A small pull solenoid works a brake lever in a body-worn cane controller, and has to be carried at the lever's height. Its plunger runs 8 mm above the underside of its frame, while the lever's pin wants it 12 mm above the deck. The frame is 30 mm long and 14 mm wide, with two M3 threads in its 1.6 mm base, 7.5 mm to each side of its middle. The deck is 6 mm thick, drilled to match, and offers a flat strip 23 mm wide. The plunger pulls with 5.5 N at most. Six a year, for dry indoor use.

The missing height is 12 − 8 = 4 mm, which is a stock sheet thickness, so the part is a flat spacer with no machined faces. Laser-cut acetal is enough: 5.5 N hardly loads it, and it is light.

I make it 30 mm long like the frame and 18 mm wide, so it stands out 2 mm on each side of the frame and still fits the 23 mm strip. The corners have a 2 mm radius. Two 3.4 mm holes, 15 mm apart, let the screws pass from under the deck straight into the frame, so one pair of screws holds deck, spacer and solenoid together. An M3 × 12 with a 0.5 mm washer goes through 6 + 4 mm and ends 1.5 mm into the 1.6 mm base, clear of the coil.

CAD program (FreeCAD, mm):

```python
"""Solenoid riser."""

import FreeCAD as App
import Part
from FreeCAD import Vector

THIN = 4
CLEARANCE = {2: 2.4, 2.5: 2.9, 3: 3.4, 4: 4.5, 6.35: 6.6}
SOLENOID_L = 30
SOLENOID_W = 14
SOLENOID_HOLES = [-7.5, 7.5]


def holes(shape, places, d, depth):
    drills = [Part.makeCylinder(d / 2, depth, Vector(x, y, 0)) for x, y in places]
    return shape.cut(drills)


width = SOLENOID_W + 4
riser = Part.makeBox(SOLENOID_L, width, THIN, Vector(-SOLENOID_L / 2, -width / 2, 0))
corners = [e for e in riser.Edges if abs(e.CenterOfMass.z - THIN / 2) < 1e-6]
riser = riser.makeFillet(2, corners)
riser = holes(riser, [(x, 0) for x in SOLENOID_HOLES], CLEARANCE[3], THIN)

result = riser
Part.show(result)
```
